- Turns a lifting chain over the top of a pallet truck's moving mast.
- Chain: leaf chain LH0844, 12.7 pitch, 12 mm high. It needs at least 20 mm between side guides.
- The centres of its two runs must hang 90 mm apart.
- The sheave runs on two ball bearings 6205 (25 x 52 x 15), side by side, whose outer rings are pressed in.
- Two lugs hold the pin, 32 mm apart inside. A 1 mm shim goes at each side.
- The crossmember's underside lies 64 mm above the pin's axis.
- Load: 6.6 kN in each run, so 13.2 kN on the sheave, for about three turns a lift and 150,000 lifts.
- 600 a year; greased chain, indoors.

Runs 90 apart and a chain 12 high fix the tread at 78. That is about six pitches, a gentle bend for the chain.

Chain plates ride on the tread at every lift, so the material is C45, turned from hollow bar, with the tread hardened and the bearing seat ground. Hollow bar saves boring out most of the 52 seat. Between seat and tread 13 mm of steel remain.

The width of 30 equals the two bearings, which fill the plain bore from face to face. No shoulder or ring groove is needed, since shims and lugs keep them in.

The groove is 21 wide, between flanges of 4.5. At 100 in diameter they stand 11 high beside the 12 mm chain, and pass 14 under the crossmember.

The model, in build123d:

```python
"""Sheave."""

from build123d import *

SHEAVE_D = 100
SHEAVE_TREAD = 78
SHEAVE_W = 30
SHEAVE_GROOVE = 21
SEAT = 0.02
BEARING = {"6204": (20, 28.6, 47, 14), "6205": (25, 33.6, 52, 15)}  # bore, inner ring, outside, width


def outline(*corners):
    """A flat outline through corners; a third number rounds that corner."""
    with BuildSketch() as sketch:
        Polygon(*[c[:2] for c in corners], align=None)
        for x, y, *radius in corners:
            if radius:
                fillet(sketch.vertices().sort_by_distance((x, y, 0))[0], radius[0])
    return sketch.sketch


def spin(profile, mode=Mode.ADD, plane=Plane.XY):
    """Revolves (radius, height) corners about a plane's normal."""
    revolve(plane.location * (Plane.XZ * outline(*profile)), Axis(plane.origin, plane.z_dir), mode=mode)


bore, r, tread, w, groove = (BEARING["6205"][2] - SEAT) / 2, SHEAVE_D / 2, SHEAVE_TREAD / 2, SHEAVE_W / 2, SHEAVE_GROOVE / 2
with BuildPart() as sheave:
    spin([(bore, -w), (r, -w), (r, -groove), (tread, -groove), (tread, groove), (r, groove), (r, w), (bore + 0.5, w), (bore, w - 0.5)])

result = sheave.part
```
